This is the rotating housing of a drone motor, 2,400 a year. Heights are from the motor's foot, which stands on the arm.

It carries a steel ring, 27.5 mm outside, from 4.3 to 12.5 mm high, with 14 magnets inside. Over its top 1 mm the ring's outside tapers to 26.5 mm, to clear the cone that ends its seat. The ring must not slip at 0.2 N m, even at 120 °C. The magnets reach in to 23.4 mm diameter, and their tops need a stop at 12.5 mm. The fixed coils inside reach up to 13.6 mm. At the centre is a shaft with a 5.53 mm seat and a collar whose upper face is at 15.2 mm. A 14 mm propeller hub is clamped on top at 19 mm.

Speed is up to 43,000 rpm, running free on a full battery. The coils need cooling air. The motor's foot is 21.8 mm across and 3 mm high, and a wire cover begins 18.5 mm from the axis. Low mass matters.

Light and strong at speed means 7075-T6, turned in one piece so that ring seat and shaft bore run true, with the windows milled.

The ring is pressed into a 27.4 mm seat, 0.1 mm tight. At 120 °C aluminium outgrows steel by about 0.03 mm, so roughly 0.07 mm of grip is left at nominal sizes, and about 0.01 mm for the loosest pair in tolerance, which I estimate still holds 0.9 N m. The skirt round it is only 0.55 mm thick, to keep the outside at 28.5 mm. Even against a rigid ring its stress would be 0.1 / 27.4 x 71,700 = 262 MPa, and spin adds about 11; yield is near 500. So thin a wall must be held on a plug while it is turned.

A ledge at 12.5 mm stops ring and magnets. The ceiling at 15.2 mm rests on the shaft's collar, 1.6 mm above the coils. The 5.5 mm bore is a 0.03 mm press on the shaft. Five large and five small windows through the dome let air pass the coils.

CAD program (build123d, mm):

```python
"""Bell."""

import math
from build123d import *

RING_D = 27.4
RING_TOP = 12.5
COMB_H = 0.8
LEDGE_D = 24.2
LEDGE_H = 0.6
BELL_D, BELL_Z, BELL_CEILING, BELL_H, BELL_SEAT_D, BELL_HOLE, WINDOW_PAIRS = 28.5, 3.5, 15.2, 19, 13, 5.5, 5
BELL_SKIN = [(14.1, BELL_Z, 0), (BELL_D / 2, 5.5, 8), (BELL_D / 2, 14.6, 6), (BELL_SEAT_D / 2, 18.7, 0), (BELL_SEAT_D / 2, BELL_H, 0)]
LARGE_WINDOW = [(6.8, -1.5, 1.2), (11.7, -4.7, 1.8), (12.7, 0, 8), (11.7, 4.7, 1.8), (6.8, 1.5, 1.2)]
SMALL_WINDOW = [(3.2, 0, 1.05), (12.4, -2.6, 1.7), (12.4, 2.6, 1.7)]


def rounded_edges(corners, closed=True):
    """Lines and arcs through corners (x, y, radius)."""
    spots, runs = [Vector(x, y) for x, y, _ in corners], []
    for k, (at, (_, _, radius)) in enumerate(zip(spots, corners)):
        if not radius:
            runs.append([at])
            continue
        back, on = (spots[k - 1] - at).normalized(), (spots[(k + 1) % len(spots)] - at).normalized()
        half = math.acos(back.dot(on)) / 2
        reach = radius / math.tan(half)
        runs.append([at + back * reach, at + (back + on).normalized() * (radius / math.sin(half) - radius), at + on * reach])
    edges = []
    for k, run in enumerate(runs):
        if len(run) == 3:
            edges.append(Edge.make_three_point_arc(*run))
        if closed or k + 1 < len(runs):
            step = runs[(k + 1) % len(runs)][0] - run[-1]
            assert step.dot(spots[(k + 1) % len(spots)] - spots[k]) > 0, f"the radii at {corners[k]} overlap"
            edges.append(Edge.make_line(run[-1], run[-1] + step))
    return edges


def outline(corners):
    """A face from corners (x, y, radius), facing up."""
    area = sum(a[0] * b[1] - b[0] * a[1] for a, b in zip(corners, corners[1:] + corners[:1]))
    return Face(Wire(rounded_edges(corners if area > 0 else corners[::-1])))


def turned(corners):
    """A half section (radius, z, rounding) in the XZ plane."""
    return Plane.XZ * outline([(*corner, 0)[:3] for corner in corners])


LEAD_IN = 0.3
BELL_INSIDE = [(RING_D / 2 + LEAD_IN / 3, BELL_Z), (RING_D / 2, BELL_Z + LEAD_IN), (RING_D / 2, RING_TOP - COMB_H), (RING_D / 2 - LEAD_IN, RING_TOP), (LEDGE_D / 2, RING_TOP),
               (LEDGE_D / 2, RING_TOP + LEDGE_H), (10, BELL_CEILING), (BELL_HOLE / 2 + LEAD_IN, BELL_CEILING), (BELL_HOLE / 2, BELL_CEILING + LEAD_IN)]

with BuildPart() as piece:
    revolve(turned(BELL_SKIN + [(BELL_HOLE / 2, BELL_H)] + BELL_INSIDE[::-1]), Axis.Z)
    with BuildSketch(Plane.XY.offset(RING_TOP + LEDGE_H)):
        for window, start in ((LARGE_WINDOW, 0), (SMALL_WINDOW, 180 / WINDOW_PAIRS)):
            with PolarLocations(0, WINDOW_PAIRS, start):
                add(outline(window))
    extrude(amount=BELL_H, mode=Mode.SUBTRACT)

result = piece.part
```
